Background: a grinding disc is clamped on a spindle's arbor between this flange and a nut.

Stations run from the disc's rear face (y 0) toward the work:
- Arbor: a collar 22 mm across with two flats 17 mm apart, from y -4.5 to y -2.5. A plain 10 mm seat follows to y -1, then an M10x1 thread.
- Disc: 22.23 mm bore, flat hub 54 mm across, 1 to 4 mm thick.
- Nut: 41 mm across, with a 15 mm hub that reaches 1.5 mm back into the disc's bore, measured from its clamping face. Round the hub is a recess, 23 mm across and 1 mm deep. The nut is tightened to 20 Nm.
- The flange must drive the disc with up to 4 Nm and run true at 12,200 rpm.
- Whoever changes the disc holds the flange with a 36 mm spanner, so that no tightening torque runs down the arbor.

Tightening torque must end in the spanner and driving torque must come from the arbor, so the flange needs a grip for each. A slot across its back, 17.2 mm wide and 2 mm deep, fits over the collar's flats. Two flats, 36 mm apart, are milled on the 41 mm outside.

A 22.15 mm pilot centres the disc with 0.04 mm all round. It is 1.8 mm high, and on a thin disc its end enters the nut's recess. The seating face, pilot and 10.04 mm bore are turned in one chucking, so the disc is centred on the arbor. The bore bears on only 1.2 mm of length and cannot square the flange; the slot's floor does that, on the collar. It must be milled parallel to the seating face within 0.02 mm over the collar's 22 mm, which keeps the wobble at the rim of a 125 mm disc to about 0.11 mm.

On a 1 mm disc the nut's hub reaches 0.5 mm behind the disc's rear face. A recess 16 mm across goes 0.7 mm below that face to make room for it, and still leaves 1.8 mm of metal above the collar.

Over the slot, only 2.5 mm of metal carries the clamping force outward, which is why the flange is 42CrMo4 and not mild steel. It is blackened after tumbling.

The model, in FreeCAD:

```python
"""Disc flange. A name that ends in _Y is a station along the spindle, on which the disc's rear face lies at 155.
The finished solid starts at its own rear face, so there the disc's rear face lies at y 4.5."""

import FreeCAD as App
import Part
from FreeCAD import Vector

FRONT = Vector(0, 1, 0)
EDGE = 0.3  # broken edges
LEAD = 0.5  # lead-in of seats and spigots
NOSE_Y = 150
SLIP = 0.04  # play of spigots and spacers
SPANNER_FLATS = 36
DISC_Y = 155
DISC_T = 2.5
DISC_RIM_RISE = 5
DISC_FACE_Y = DISC_Y + DISC_RIM_RISE + DISC_T
TIP_Y = DISC_FACE_Y - 0.5  # nut and arbor lie sunk in the dish
ARBOR_COLLAR_Y = NOSE_Y + 0.5
ARBOR_SEAT_Y = NOSE_Y + 2.5
ARBOR_THREAD = 10
FLANGE_D, FLANGE_Y, FLANGE_PILOT_D, FLANGE_PILOT_L, FLANGE_SLOT = 41, ARBOR_COLLAR_Y, 22.15, 1.8, 17.2
DISC_NUT_L = 6
DISC_NUT_TRAVEL = 1.7
DISC_NUT_Y = TIP_Y - DISC_NUT_L
FLANGE_RECESS_D, FLANGE_RECESS_Y = 16, DISC_NUT_Y - DISC_NUT_TRAVEL


def half_section(outside, bore):
    """A half section. Outside and bore run from rear to front as (diameter, station) or (diameter, station, chamfer).
    The piece's origin is the middle of its rear face."""
    start = outside[0][1]
    loop = outside + bore[::-1]
    corners = [Vector(0, point[1] - start, point[0] / 2) for point in loop]
    points = []
    for k, point in enumerate(loop):
        here = corners[k]
        if len(point) == 2:
            points.append(here)
        else:
            for other in (corners[k - 1], corners[(k + 1) % len(corners)]):
                points.append(here + (other - here).normalize() * point[2])
    return Part.Face(Part.makePolygon(points + [points[0]]))


def flats(width, length):
    """What is milled away above and below a pair of flats."""
    return [Part.makeBox(width, length, width, Vector(-width / 2, 0, z)) for z in (-1.5 * width, width / 2)]


FLANGE_BORE = ARBOR_THREAD + SLIP
FLANGE = half_section(
    [(FLANGE_D, FLANGE_Y, LEAD), (FLANGE_D, DISC_Y, EDGE), (FLANGE_PILOT_D, DISC_Y), (FLANGE_PILOT_D, DISC_Y + FLANGE_PILOT_L, EDGE)],
    [(FLANGE_BORE + 2 * EDGE, FLANGE_Y), (FLANGE_BORE + 2 * EDGE, ARBOR_SEAT_Y), (FLANGE_BORE, ARBOR_SEAT_Y + EDGE),
     (FLANGE_BORE, FLANGE_RECESS_Y, EDGE), (FLANGE_RECESS_D, FLANGE_RECESS_Y), (FLANGE_RECESS_D, DISC_Y + FLANGE_PILOT_L, EDGE)])

flange = FLANGE.revolve(Vector(0, 0, 0), FRONT, 360)
# slot over the arbor's flats
slot = Part.makeBox(2 * FLANGE_D, ARBOR_SEAT_Y - FLANGE_Y, FLANGE_SLOT, Vector(-FLANGE_D, 0, -FLANGE_SLOT / 2))
flange = flange.cut(slot)
for waste in flats(SPANNER_FLATS, DISC_Y - FLANGE_Y):  # held here for a disc change
    flange = flange.cut(waste)

result = flange
Part.show(result)
```
